In a three-part telescopic boom, this plate stands on the middle tube and ties it to three hydraulic cylinders lying above.

Sizes from the tube's centre line:
- Tube: 110 wide, 150 high, steel, corners of 12 mm; its size varies by up to 0.8 mm a side.
- Middle cylinder's rod: 160 up, on the middle, held by an M16 screw through the plate.
- Two outer cylinders: 160 up, 70 to each side, with M30 necks 34 mm long; the nut takes 10.
- A sensor wire passes 24 mm right, 118 up.
- With the boom blocked, the outer two push back 25 kN each while the middle rod holds 50 kN forward.
- Room along the boom, when it is in: 50 mm beside the tube, but 31 mm above and below it, where backing plates 76 wide and 12 thick are welded to the tube; on the left an energy chain runs 115 mm out.
- 120 a year, outdoors.

All three cylinders push at one height, so their forces nearly cancel inside the plate and the tube's weld carries only the difference. What remains is bending between the middle screw and the outer necks: 25 kN × 70 mm = 1.75 kN m. Above the tube the plate is 113 mm high, less the 17 mm screw hole. At 20 mm thick that gives 96 × 20² / 6 = 6,400 mm³ and 273 MPa, within S355. The 34 mm necks allow 20 mm of plate and the nut.

It is laser-cut, drilled and welded. The window is 1.6 mm wider and higher than the tube, and is set so that the collar hangs on the tube's top while it is welded. The head is 200 mm wide round the necks and stays 15 mm off the chain; beside the tube 170 mm is enough. A 12 mm hole lets the wire through.

The model, in build123d:

```python
"""Collar."""

import math
from math import cos, sin
from build123d import *

BOOM_Z = 205
CORNER = 12
TUBE_PLAY = 1.6
MIDDLE = (110, 150, -330, 1170)
RAM_Z = 365
SLIM_X = 70
COLLAR_T = 20
WIRE_AT = (24, 323)


def contour(*circles):
    """The face inside a belt laid anticlockwise round circles (x, y, r): r 0 is a corner, and a negative r a hollow."""
    circles = [(*c, 0)[:3] for c in circles]
    runs = []
    for (ax, ay, ar), (bx, by, br) in zip(circles, circles[1:] + circles[:1]):
        turn = math.atan2(by - ay, bx - ax) + math.asin((ar - br) / math.hypot(bx - ax, by - ay))
        way, out = Vector(cos(turn), sin(turn)), Vector(sin(turn), -cos(turn))
        runs.append((Vector(ax, ay) + out * ar, Vector(bx, by) + out * br, way))
    edges = []
    for (_, end, way), (start, stop, _) in zip(runs[-1:] + runs, runs):
        if (end - start).length > 1e-6:
            edges.append(Edge.make_tangent_arc(end, way, start))
        edges.append(Edge.make_line(start, stop))
    return Face(Wire(edges))


def outline(*corners, r=0):
    """The face inside corners (x, y) or (x, y, radius); r rounds those that name no radius."""
    corners = [(*c, r)[:3] for c in corners]
    if sum(a[0] * b[1] - a[1] * b[0] for a, b in zip(corners, corners[1:] + corners[:1])) < 0:
        corners.reverse()
    circles = []
    for before, (x, y, radius), after in zip(corners[-1:] + corners, corners, corners[1:] + corners[:1]):
        here = Vector(x, y)
        a, b = (Vector(*before[:2]) - here).normalized(), (Vector(*after[:2]) - here).normalized()
        centre = here + (a + b) * (radius / abs(a.cross(b).Z)) if radius else here
        circles.append((centre.X, centre.Y, radius if b.cross(a).Z > 0 else -radius))
    return contour(*circles)


def oblong(x0, x1, y0, y1, r=0):
    return outline((x0, y0), (x1, y0), (x1, y1), (x0, y1), r=r)


def centred(length, width, r=0, at=(0, 0)):
    return oblong(at[0] - length / 2, at[0] + length / 2, at[1] - width / 2, at[1] + width / 2, r)


def symmetric(*corners):
    """The corners of a right half, and their mirror images."""
    return [*corners, *[(-c[0], *c[1:]) for c in reversed(corners)]]


def holes(points, d, depth=80, on=Location()):
    """Holes through what lies within depth of a plane."""
    with Locations(*[on * Pos(*p) for p in points]):
        Cylinder(d / 2, 2 * depth, mode=Mode.SUBTRACT)


def cut(*faces, depth=80):
    for face in faces:
        extrude(face, depth, both=True, mode=Mode.SUBTRACT)


def tube_window(size):
    """The opening in a ring or collar, which hangs on the tube's top while it is welded."""
    return centred(size[0] + TUBE_PLAY, size[1] + TUBE_PLAY, CORNER, (0, -TUBE_PLAY / 2))


top = RAM_Z - BOOM_Z
with BuildPart() as plate:
    extrude(outline(*symmetric((85, -100, 12), (85, 100, 30), (100, 125, 20), (100, top + 28, 24))), COLLAR_T)
    cut(tube_window(MIDDLE))
    holes([(-SLIM_X, top), (SLIM_X, top)], 30.5)
    holes([(0, top)], 17)
    holes([(WIRE_AT[0], WIRE_AT[1] - BOOM_Z)], 12)

result = plate.part
```
